- Latch button at the front of a small laboratory centrifuge. It holds the lid shut until a finger presses it with under 10 N.
- Datum: its pivot axis, across the case. Two bearings, 3.0 mm bore and 2 mm wide, stand 17.2 mm apart.
- Housing window: 21.2 mm wide, from 7.8 mm below the axis to 9.0 mm above. The button enters from the front, then rises into the bearings, whose upper halves reach 0.3 mm below the axis.
- Shut lid: two barbs, 16.5 mm wide overall, 5 mm between them. Their upper faces lie 5.9 mm above the axis, from 0.4 mm in front to 0.9 mm behind.
- Spring: 4.5 mm outside, 3.3 mm inside, 9.4 mm long when fitted, 11 N. It stands 3.7 mm below the axis, on a housing wall 3.7 mm behind it.
- A 3 mm switch plunger passes 4.2 mm off centre, 0.7 mm behind the axis.
- Wiped with water and 70% ethanol. 5,000 a year.

A light press has to free the lid, so the button is a rocker. The spring pushes its tail forward, which holds the hook back over the barbs. The finger presses a ledge about 12.5 mm in front of the axis: 11 × 3.7 / 12.5 = 3.3 N at the start.

The hook overlaps the barbs by 1.1 mm and clears them after about 10°. The face's lower edge meets the window sill at about 18°. At rest, a 2.4 mm tab passes between the barbs and stops on the housing wall, which sets the overlap.

Two cheeks carry 2.8 mm trunnions. They stand 12.8 mm apart, so spring and plunger fit between them. The face ends 1.8 mm above the sill: lowered by that much, the trunnions just pass under the bearings' upper halves.

Acetal slides on the barbs and in the bearings without grease. It is injection moulded, with two slides for the trunnions.

The model, in CadQuery:

```python
"""Release button. A rocker: pressing its ledge down draws its hook forward, off the lid's barbs.

The pivot axis runs along x at y = -68.5, z = 55. The front faces -y, and z points up.
"""

from math import radians, tan
import cadquery as cq

DRAFT, RIB_DRAFT = 1.5, 0.6
PIN_PLAY = 0.2
STRIKER_W = 16.5
BARB_Y = -67.6
BARB_Z = 60.9
WINDOW_W = 21.2
PAD_Y = -64.8
PIVOT_Y = -68.5
PIVOT_Z = 55
BUTTON_W, BUTTON_Y, BUTTON_Z, BUTTON_T = 19, -76, (49, 62.9), 1.8
LEDGE_W, LEDGE_OUT, LEDGE_Z, LEDGE_R = 15.5, 7, 60, 4
CHEEK_T, CHEEK_R, HOOK_PLAY, OVERTRAVEL, TAB_W = 2, 2.5, 0.2, 0.3, 2.4
TRUNNION_D = 2.8
BEARING_W = 2
SPRING_Z = 51.3
PEG_D = 2.9
PEG_L = 2
BEARING_X = WINDOW_W / 2 - BEARING_W
CHEEK_X = BEARING_X - PIN_PLAY - CHEEK_T


def slope(degrees):
    return tan(radians(degrees))


def block(x, z, w, h, y0, y1, draft=RIB_DRAFT):
    """A rib, pad or pocket that is w x h at y0 and widens toward y1."""
    grow = 2 * abs(y1 - y0) * slope(draft)
    return (
        cq.Workplane("XZ", origin=(x, y0, z))
        .rect(w, h)
        .workplane(offset=y0 - y1)
        .rect(w + grow, h + grow)
        .loft(ruled=True)
    )


def post(start, direction, d, length, draft=RIB_DRAFT):
    """A boss or bore that is d across at its start and widens along its direction."""
    cone = cq.Solid.makeCone(
        d / 2, d / 2 + length * slope(draft), length, cq.Vector(*start), cq.Vector(*direction)
    )
    return cq.Workplane(obj=cone)


back, (low, top) = BUTTON_Y + BUTTON_T, BUTTON_Z
hook_y, hook_z = BARB_Y - HOOK_PLAY, BARB_Z + OVERTRAVEL

button = (
    cq.Workplane("XZ", origin=(0, back, (low + top) / 2))
    .rect(BUTTON_W, top - low)
    .extrude(BUTTON_T)
    .edges("|Y")
    .fillet(0.8)
    .faces("<Y")
    .edges()
    .fillet(0.5)
)

ledge = (
    block(0, LEDGE_Z + BUTTON_T / 2, LEDGE_W, BUTTON_T, BUTTON_Y - LEDGE_OUT, BUTTON_Y, DRAFT)
    .faces("<Y")
    .edges("|Z")
    .fillet(LEDGE_R)
    .edges("not >Y")
    .fillet(0.6)
)

# hook with its lead-in
hook = (
    cq.Workplane("YZ")
    .polyline([
        (back, hook_z - 0.1),
        (hook_y, hook_z),
        (hook_y - 0.1, hook_z + 0.4),
        (hook_y - 0.9, top - 0.1),
        (back, top),
    ])
    .close()
    .extrude(STRIKER_W / 2, both=True)
)

tab = block(0, (hook_z + top) / 2, TAB_W, 1.3, PAD_Y, back)  # rests against the housing
peg = post((0, back + PEG_L, SPRING_Z), (0, -1, 0), PEG_D, PEG_L, 3)

trunnion_x = WINDOW_W / 2 - PIN_PLAY
trunnion = post((trunnion_x, PIVOT_Y, PIVOT_Z), (-1, 0, 0), TRUNNION_D, trunnion_x - (CHEEK_X + 1))
cheeks = (
    block(CHEEK_X + CHEEK_T / 2, PIVOT_Z, CHEEK_T, 2 * CHEEK_R, PIVOT_Y + CHEEK_R, back)
    .faces(">Y")
    .edges("|X")
    .fillet(CHEEK_R - 0.2)
    .union(trunnion)
    .mirror("YZ", union=True)
)

result = button.union(ledge).union(hook).union(tab).union(peg).union(cheeks)
```
